- Keeps spray and dirt from flying forward off a cleaning robot's roller brush, while the operator can still see the water jets.
- Datum: the front edge of the hood's flat top, at mid width; forward and up positive.
- It is held on the hood by a bar 18 mm wide, with six M4 studs, 216 mm apart and 25 mm behind the datum.
- The brush is 1100 mm long and 139 across; its axis lies 42 behind and 81 below.
- Pipe fittings, 18 mm across, lie along a line 23 ahead and 21.5 below.
- At mid width one fitting rises 5.5 above the hood's top, 18 mm across.
- Knocks, sun, wash water.
- 300 a year.

The operator must see through it, and it must give when it is knocked, so it is 1 mm clear PET. It must be a UV-stabilised grade, as plain PET yellows and turns brittle in the sun. The outline is laser-cut flat, then the front is heated to about 100 °C, bent over a round former and left there to cool. Rolled cold it would spring flat again: the curve strains the sheet by only 1 / (2 x 55.5) = 0.9%, and PET yields at about 4%.

A flat strip, 34 mm deep, goes under the clamping bar, with six 4.5 mm holes for the studs. From the hood's edge the sheet turns down through 90 degrees at an inside radius of 55 mm. The pipe fittings reach about 49.5 mm from the curve's centre, so they keep 5.5 mm of room. The lower edge hangs 27 mm ahead of the bristles.

At 1136 mm it is 18 mm wider than the brush at each end. A window 28 mm wide, from 12 to 52 degrees round the curve, lets the middle fitting through with 5 mm each side. Some spray will escape there. The curve itself stiffens the long free edge, so it needs no rim.

CAD program (build123d, mm):

```python
"""Splash flap."""

from functools import cache
from build123d import *

HOOD_REAR = 828
HOOD_FRONT = 862
FLAP_T, FLAP_HALF, FLAP_R, FLAP_ARC, FLAP_WINDOW = 1, 568, 55, 90, (28, 12, 52)
BAR_W = 18
BAR_STUDS_X = [-540 + k * 216 for k in range(6)]
CLEAR = {3: 3.4, 4: 4.5, 5: 5.5, 6: 6.6, 8: 8.4, 10: 10.5}


def at(point, z_dir=(0, 0, 1), x_dir=None):
    """A place whose z axis points along z_dir."""
    return Location(Plane(point, x_dir or ((0, 1, 0) if abs(z_dir[0]) > 0.9 else (1, 0, 0)), z_dir))


BAR_HOLES = [(x, HOOD_REAR + BAR_W / 2) for x in BAR_STUDS_X]


@cache
def make_splash_flap():
    axis, (wide, start, end) = Axis((0, 0, -FLAP_R), (-1, 0, 0)), FLAP_WINDOW
    with BuildPart() as flap:
        with BuildSketch(Plane.XZ) as edge:
            Rectangle(2 * FLAP_HALF, FLAP_T, align=(Align.CENTER, Align.MIN))
        extrude(amount=HOOD_FRONT - HOOD_REAR)
        revolve(edge.sketch, axis, FLAP_ARC)
        with BuildSketch(Plane(Location((0, 0, -FLAP_R), (-start, 0, 0)) * at((0, 0, FLAP_R), (0, -1, 0)))):
            Rectangle(wide, 4 * FLAP_T)
        revolve(axis=axis, revolution_arc=end - start, mode=Mode.SUBTRACT)  # the feed tee stands in this window
        with Locations(*[(x, y - HOOD_FRONT, FLAP_T) for x, y in BAR_HOLES]):
            Hole(CLEAR[4] / 2, FLAP_T)
    return flap.part


result = make_splash_flap()
```
